A rover's wheel motor has to be fitted into its gear case last, with the gear's oval input plug already on its shaft. The piece that holds the motor must guide that plug in straight.

Datum: the gear case's open end face; depths run into the case.
- Case: 66 mm outside, 45 mm bore to 48.1 deep. Its end has three M3 and six M4 threads on one 54 mm circle; the M4 are midway between sixty-degree marks that start at an M3.
- Motor: 22 mm across, its face at 38.5 deep, with a 14 mm boss and four M2 threads on a 19 mm circle. It stands out of the case.
- Input plug: 41.3 mm across, its hub ending at 43.5 deep. It enters the gear cup over its last 6.5 mm of travel.
- Leg: its flat seat is 6 mm outside datum, in a 66 mm recess 2 mm deep. Six M4 screws from the leg hold the whole drive.

The motor's reaction is 0.6 N m. Twelve a year.

Guiding needs length, so the mount is a flanged sleeve with the motor on its floor. It is turned from 6061-T6 bar, with the pilot and the motor's seat in one chucking to keep them in line, and drilled on the mill.

The sleeve is 44.96 mm across in the 45 mm bore and 41 mm long. When the input plug reaches the cup, 6.5 mm before home, 34.5 mm of sleeve is already in the bore. Its 42 mm inside leaves a wall of about 1.5 mm and 10 mm of room round the motor.

The floor is 2.5 mm thick. The M2 heads, 2 mm high, sit on its far side, 0.5 mm clear of the plug's hub, so the motor is screwed on before the plug.

The flange fills the 6 mm between case and leg and enters the leg's recess. Three M3 screws in 3.5 mm counterbores hold it to the case below the leg's seat. Six 4.5 mm holes let the leg's screws pass and clamp it.

The part in FreeCAD (millimetres):

```python
"""Drive motor mount. z runs from the output shaft's shoulder toward the motor.

The datum, the gear case's open end face, is at z = 76.5, and depths into the case run toward -z.
The carrier is the gear case; the wave generator, with its Oldham coupling, is the input plug.
"""

import math
import FreeCAD as App
import Part
from FreeCAD import Vector

CLEAR = {2: 2.4, 3: 3.4, 4: 4.5}
PZ = Vector(0, 0, 1)
NZ = Vector(0, 0, -1)
LEAD = 0.4  # lead-in chamfer


def polar(r, angle, z=0):
    return Vector(r * math.cos(math.radians(angle)), r * math.sin(math.radians(angle)), z)


def circle_of(count, pcd, z, start=0):
    return [polar(pcd / 2, start + 360 * k / count, z) for k in range(count)]


def drill(piece, at, along, d, depth, seat=(0, 0)):
    """Like holes: their mouths and the way in; seat is a counterbore."""
    for p in at:
        piece = piece.cut(Part.makeCylinder(d / 2, depth, p, along))
        if seat[0]:
            piece = piece.cut(Part.makeCylinder(seat[0] / 2, seat[1], p, along))
    return piece


def contour(profile):
    """Radius and height all round a turned profile of (diameter, height) or (diameter, height, chamfer)."""
    points, out = [Vector(p[0] / 2, 0, p[1]) for p in profile], []
    for k, p in enumerate(points):
        beside = (points[k - 1], points[(k + 1) % len(points)])
        out += [p + (q - p).normalize() * profile[k][2] for q in beside] if len(profile[k]) > 2 else [p]
    return out


def turned(profile):
    points = contour(profile)
    half = Part.Face(Part.makePolygon(points + [points[0]]))
    return half.revolve(Vector(0, 0, 0), PZ, 360)


MOTOR_PCD = 19
MOTOR_BOSS = 14
MOTOR_PLATE = 2.5
FIT = 0.04  # comes off a plain pilot
MOUNT_WALL = 1.5  # of a motor mount, which slides into its carrier greased; the Oldham coupling takes up its play

# Catalogue sizes of a strain wave cup set, the height of its output face, and the bore that its wave generator passes.
CUP_WIDTH = 6.5
CUP_LENGTH = 21.4
CUP_HUB_RISE = 4.6
CUP_FLOOR = 0.5
CUP_HUB_GAP = 2.5
BORE = 45

PLATE = CUP_FLOOR + CUP_LENGTH + CUP_WIDTH + CUP_HUB_RISE + CUP_HUB_GAP
MOTOR = PLATE + MOTOR_PLATE
ROOM = BORE - 2 * MOUNT_WALL


def mount(flange_d, seat, top):
    """A flanged sleeve with the motor on its floor. The carrier's bore guides it before the wave generator meets the cup."""
    return [(BORE - FIT, PLATE, LEAD), (BORE - FIT, seat), (flange_d, seat, 0.3), (flange_d, top, LEAD), (ROOM, top, LEAD),
            (ROOM, MOTOR), (MOTOR_BOSS, MOTOR, 0.3), (MOTOR_BOSS, PLATE)]


DRIVE_SHOULDER = 24.5
LEG_IN = 56
LEG_RECESS = 2
CARRIER_D = 66
CARRIER_PCD = 54
DRIVE_END, DRIVE_FLANGE_T = DRIVE_SHOULDER + LEG_IN + LEG_RECESS, 6  # the motor mount's flange lies between carrier and leg
CARRIER_END = DRIVE_END - DRIVE_FLANGE_T

result = turned(mount(CARRIER_D - FIT, CARRIER_END, DRIVE_END))
result = drill(result, circle_of(4, MOTOR_PCD, PLATE, 45), PZ, CLEAR[2], MOTOR_PLATE)
result = drill(result, circle_of(3, CARRIER_PCD, DRIVE_END), NZ, CLEAR[3], DRIVE_FLANGE_T, seat=(6, 3.5))
result = drill(result, circle_of(6, CARRIER_PCD, DRIVE_END, 30), NZ, CLEAR[4], DRIVE_FLANGE_T)
Part.show(result)
```
